Each of the two tracks on a washing robot has one shaft that takes torque from a worm reducer inside the box to a belt wheel outside it, so 600 are needed a year. From the reducer's mid-plane, in mm along the axis: its hollow output, bore 14 with a 5 mm keyway, spans ±31.5; a 17 x 25 x 5 lip seal lies from 39.5 to 44.5; the wheel's aluminium hub, bore 14 with a 5 mm keyway, runs from 50.5 to 95.5; and a bearing of 12 bore sits from 145.3 to 151.3 and must locate the shaft endways. It turns at 60 rpm in spray with 25 N m at peak, and the belt then pulls with 436 N, centred at 91.5.

Torque and belt pull meet in the 14 mm section. Torsion is 16 × 25,000 / (π × 14³) = 46 MPa. Between the reducer's mouth and the outer bearing the belt adds at most 47 MPa of bending. Together that is about 93 MPa, before the keyways' notch effect, and 303 stainless has the margin for it and the rust resistance.

A 17 mm collar, from the reducer to the hub, does two jobs: the seal runs on it, and the hub stops against it. The outer end steps down to 11.99 for the bearing and is tapped M5, so a screw and washer hold it endways. In the reducer the shaft keeps 0.6 mm of float each way between collar and clip, so the two do not fight.

Both keyways are 36 long and 3 deep. The shaft is 187.5 mm long and slender, so it is turned between chuck and tailstock.

The part in FreeCAD (millimetres):

```python
"""Drive shaft. z = 0 is its inner end, 36.5 inboard of the reducer's mid-plane, and z points outboard to the wheel."""

from math import radians, tan
import FreeCAD as App
import Part
from FreeCAD import Vector

WALL = 3.04
PITCH = {3: 0.5, 4: 0.7, 5: 0.8, 6: 1, 8: 1.25}
E_CLIP = {6: (12, 0.7), 12: (23, 1.3)}  # DIN 6799: outside, thickness
BEARING = {"6800": (10, 19, 5), "6901": (12, 24, 6), "6001": (12, 28, 8), "6002": (15, 32, 9), "6805": (25, 37, 7)}
FLANGE_T = 1.5
SLIP_JOURNAL = 11.99
POINT = tan(radians(20))
TUB_W = 262
WALL_X = TUB_W / 2
INSIDE_X = WALL_X - WALL
SPACER_L = 99
INNER_T, OUTER_T = 7.94, 6.35
OUTER_X = WALL_X + INNER_T + SPACER_L
FACE_X = OUTER_X + OUTER_T
AXLE_TAP = 12
REDUCER_W = 58
REDUCER_HUB = 63
RING_T = 4.5
RING_X = INSIDE_X - RING_T
REDUCER_X = RING_X - REDUCER_W / 2
SHAFT_D = 14
COLLAR_D = 17
HUB_X = 145
HUB_L = 45
SHAFT_FLOAT = 0.6  # each way in the reducer: the outer bearing locates the shaft
SHAFT_X = REDUCER_X - REDUCER_HUB / 2 - 5
KEY, KEY_L, KEY_SUNK, KEY_X = 5, 36, 3, (REDUCER_X, HUB_X + HUB_L / 2)  # DIN 6885 A
CLIP_X = REDUCER_X - REDUCER_HUB / 2 - E_CLIP[12][1] - SHAFT_FLOAT
BEARING_X = FACE_X + FLANGE_T - BEARING["6901"][2]
SHAFT_STEPS = [(SHAFT_D - 0.02, CLIP_X - SHAFT_X, 0.5), (12, CLIP_X + 1.35 - SHAFT_X), (SHAFT_D - 0.02, REDUCER_X + REDUCER_HUB / 2 + SHAFT_FLOAT - SHAFT_X),
               (COLLAR_D, HUB_X - SHAFT_X, 0.5), (SHAFT_D - 0.02, BEARING_X - SHAFT_X), (SLIP_JOURNAL, BEARING_X + 5.7 - SHAFT_X, 0.5)]


def outline(points):
    points = [Vector(r, 0, z) for r, z in points]
    return Part.Face(Part.makePolygon(points + points[:1]))


def stepped(start, steps):
    """Radius and height of each corner along a shaft; a step's chamfer breaks its free edges, but not those of a groove."""
    points = []
    grooves = [k for k in range(1, len(steps) - 1) if all(steps[n][0] > steps[k][0] for n in (k - 1, k + 1))]
    for k, (d, end, *edge) in enumerate(steps):
        c = edge[0] if edge else 0
        first, last = (c if not 0 <= n < len(steps) or n not in grooves and d - steps[n][0] > 2 * c else 0 for n in (k - 1, k + 1))
        points += [(d / 2 - first, start)] * bool(first) + [(d / 2, start + first), (d / 2, end - last)] + [(d / 2 - last, end)] * bool(last)
        start = end
    return points


def half_section(outside):
    return outline(outside + [(0, outside[-1][1]), (0, outside[0][1])])


def tap_drill(d):
    return round(d - PITCH[d], 1)


def blind_thread(d, depth, top):
    """A tapped hole from a top face; the drill goes three pitches deeper."""
    r, foot = tap_drill(d) / 2, top - depth - 3 * PITCH[d]
    return outline([(0, top), (d / 2, top), (d / 2, top - depth), (r, top - depth), (r, foot), (0, foot - r * POINT)])


def keyway(width, length, x, z):
    r, h = width / 2, (length - width) / 2
    a, b = Vector(x, -r, z - h), Vector(x, r, z - h)
    c, d = Vector(x, r, z + h), Vector(x, -r, z + h)
    return Part.Face(Part.Wire([
        Part.Arc(a, Vector(x, 0, z - length / 2), b).toShape(),
        Part.LineSegment(b, c).toShape(),
        Part.Arc(c, Vector(x, 0, z + length / 2), d).toShape(),
        Part.LineSegment(d, a).toShape(),
    ]))


AXIS = Vector(0, 0, 1)

p = half_section(stepped(0, SHAFT_STEPS)).revolve(Vector(0, 0, 0), AXIS, 360)
p = p.cut(blind_thread(5, AXLE_TAP, SHAFT_STEPS[-1][1]).revolve(Vector(0, 0, 0), AXIS, 360))
for x in KEY_X:
    p = p.cut(keyway(KEY, KEY_L, SHAFT_D / 2 - KEY_SUNK, x - SHAFT_X).extrude(Vector(KEY, 0, 0)))

result = p
Part.show(result)
```
